In a robot's wrist fork, the output cup of a strain wave reducer must be fixed to one cheek, and the tilting head must turn on a bearing at the same place. Datum is the cheek's inner face. The cup's boss, 52 mm in diameter with eight 8.5 mm holes on a 40 mm circle, ends 9 mm from it; the cup itself is 81.3 mm across. The cheek has twelve 5.5 mm holes on a 76 mm circle, and a 26 mm spigot comes through its centre. The bearing is 90 × 115 × 13 mm, and the turning head starts 2 mm from the cheek. Peak torque is 430 N m, and 590 in an emergency stop. One per wrist, 300 a year, in grease.

Width is scarce, so the bearing goes round the end of the cup and not beside it. The hub is a shallow dish: a web against the cheek, and a rim that reaches back over the cup.

The rim is 90 mm outside with 0.01 mm of interference for the bearing, and 13 mm long. A 96 mm shoulder, 2 mm thick, stops the bearing clear of the cheek. Inside, the rim is bored to 86 mm, which leaves the cup over 2 mm all round.

The web is 9 mm thick at the boss. A recess 1.5 mm deep centres the 52 mm boss, and a 26 mm bore takes the spigot. The web has eight M8 and twelve M5 threads right through. At about 10 kN each and a friction of 0.15, the M5 screws hold 12 × 10 × 0.15 × 38 = 680 N m, above the 590.

C45 carries these short threads. All seats are turned in one chucking, so bearing and cup run true to each other.

CAD program (build123d, mm):

```python
"""Bend hub. Holds the reducer's output cup (its flexspline) to the cheek, and carries the tilting head's bearing.

z = 0 is the seat of the reducer's circular spline, and z points to the cheek, whose inner face lies at z = 46.8."""

import math
from typing import NamedTuple
from build123d import *

X = Vector(1, 0, 0)
Z = Vector(0, 0, 1)
CUT = Mode.SUBTRACT
BEARING_FIT = 0.01  # interference of a bearing's ring or of a hub: k5 to m5 on a shaft, N7 in a bore
PILOT_PLAY, LEAD_IN = 0.01, 0.5  # an H7 pilot bore over its size; chamfer at the mouth of a seat
PITCH = {3: 0.5, 4: 0.7, 5: 0.8, 6: 1, 8: 1.25, 10: 1.5, 12: 1.75, 16: 2, 20: 2.5, 24: 3}


class Gearset(NamedTuple):
    """A strain wave cup component set. Circular spline: outside, width, bolt circle, screws. Cup: pitch circle, its boss's face from the spline's seat,
    the boss's diameter, thickness, bore, bolt circle, holes, screws and their length. Wave generator, with its hub turned into the cup: the hub's diameter, its end, its bore."""
    outside: float
    width: float
    circle: float
    bolt: int
    pitch: float
    reach: float
    boss: float
    boss_t: float
    bore: float
    boss_circle: float
    boss_hole: float
    boss_bolt: int
    boss_bolt_length: int
    hub: float
    hub_end: float
    shaft: float


SET_32 = Gearset(110, 14, 100, 5, 81.3, 37.8, 52, 3.2, 26, 40, 8.5, 8, 12, 31.4, 20.2, 14)  # axes 5 and 6
BEND_HUB_T, BEND_PCD = 9, 76
BEARINGS = {3807: (35, 47, 10), 6000: (10, 26, 8), 6001: (12, 28, 8), 6003: (17, 35, 10), 6005: (25, 47, 12), 6006: (30, 55, 13), 6804: (20, 32, 7), 6805: (25, 37, 7),
            6809: (45, 58, 7), 6818: (90, 115, 13), 6904: (20, 37, 9), 7013: (70, 100, 13), 8016: (80, 120, 16)}  # the last two have crossed rollers


class Holes(NamedTuple):
    """A row of like holes. kind: drill, tap, ream or flat (counterbore, spot face); above: metal that stands before the mouth; fine: the pitch of a fine thread."""
    name: str
    spots: list
    way: Vector
    d: float
    depth: float
    kind: str = "drill"
    through: bool = True
    above: float = 0
    sink: float = 0
    fine: float = 0

    @property
    def pitch(self):
        return self.fine or PITCH[self.d]


class Turned(NamedTuple):
    """A turned piece along z: where it starts, and each step's diameter and end, outside and inside."""
    start: float
    outside: list
    inside: list


def facing(at, way, across=None):
    """A frame at a point, with its z along way."""
    way = Vector(way)
    return Location(Plane(Vector(at), across or (X if abs(way.X) < 0.01 else Z.cross(way)), way))


def polar(r, angle, z=0):
    return Vector(r * math.cos(math.radians(angle)), r * math.sin(math.radians(angle)), z)


def ring(d, count, z=0, start=0):
    return [polar(d / 2, start + 360 * k / count, z) for k in range(count)]


def outline(points, plane=Plane.XY, radius=0):
    """A sketch through corners (u, v) or (u, v, radius)."""
    with BuildSketch() as sketch:
        Polygon(*[p[:2] for p in points], align=None)
        for p in points:
            if r := p[2] if len(p) > 2 else radius:
                fillet(sketch.vertices().sort_by_distance((*p[:2], 0))[0], r)
    face = sketch.face()
    return plane * (face if face.normal_at().Z > 0 else -face)


def turned(profile, frame=Location(), mode=Mode.ADD):
    """Revolves (radius, height) corners about the z of a frame."""
    revolve(frame * outline(profile, Plane.XZ), Axis(frame), mode=mode)


def stepped(start, steps, sense=1):
    """(radius, height) corners of a row of steps, outside or, with sense -1, inside. The ends and all shoulders from 1.4 high have a lead-in."""
    corners, sizes = [], [None, *[d for d, _ in steps], None]
    for k, (d, end) in enumerate(steps):
        for z, way, beside in ((start, 1, sizes[k]), (end, -1, sizes[k + 2])):
            if d and (beside is None or sense * (d - beside) > 2.8):
                corners += [(d / 2 - sense * LEAD_IN, z), (d / 2, z + way * LEAD_IN)][::way]
            elif d != beside:
                corners.append((d / 2, z))
        start = end
    return corners


def turned_steps(form):
    turned(stepped(form.start, form.outside) + stepped(form.start, form.inside, -1)[::-1])


def drill(*rows):
    for row in rows:
        mouths = [facing(Vector(p), row.way) for p in row.spots]
        up = (Align.CENTER, Align.CENTER, Align.MIN)
        with Locations(*[m * Pos(0, 0, -row.above) for m in mouths]):
            Cylinder(row.d / 2, row.depth + row.above, align=up, mode=CUT)
        with Locations(*mouths):
            if row.kind == "tap" and not row.through:
                Cylinder(round(row.d - row.pitch + 0.01, 1) / 2, row.depth + 2 * row.pitch, align=up, mode=CUT)
            if row.sink:
                Cone(row.sink / 2, row.d / 2, (row.sink - row.d) / 2, align=up, mode=CUT)


def boss_ring(gears, z):
    return ring(gears.boss_circle, 8, z, 22.5)


BEND_HUB_END = SET_32.reach + BEND_HUB_T
BEND_HUB = Turned(BEND_HUB_END - 2 - BEARINGS[6818][2], [(BEARINGS[6818][0] + BEARING_FIT, BEND_HUB_END - 2), (BEARINGS[6818][0] + 6, BEND_HUB_END)],
                  [(86, SET_32.reach - 1.5), (SET_32.boss + PILOT_PLAY, SET_32.reach), (SET_32.bore, BEND_HUB_END)])
BEND_HUB_HOLES = [Holes("flexspline screws", boss_ring(SET_32, BEND_HUB_END), -Z, SET_32.boss_bolt, BEND_HUB_T, "tap"), Holes("cheek screws", ring(BEND_PCD, 12, BEND_HUB_END), -Z, 5, BEND_HUB_T + 1.5, "tap")]
form = BEND_HUB
holes = BEND_HUB_HOLES

with BuildPart() as part:
    turned_steps(form)
    drill(*holes)

result = part.part
```
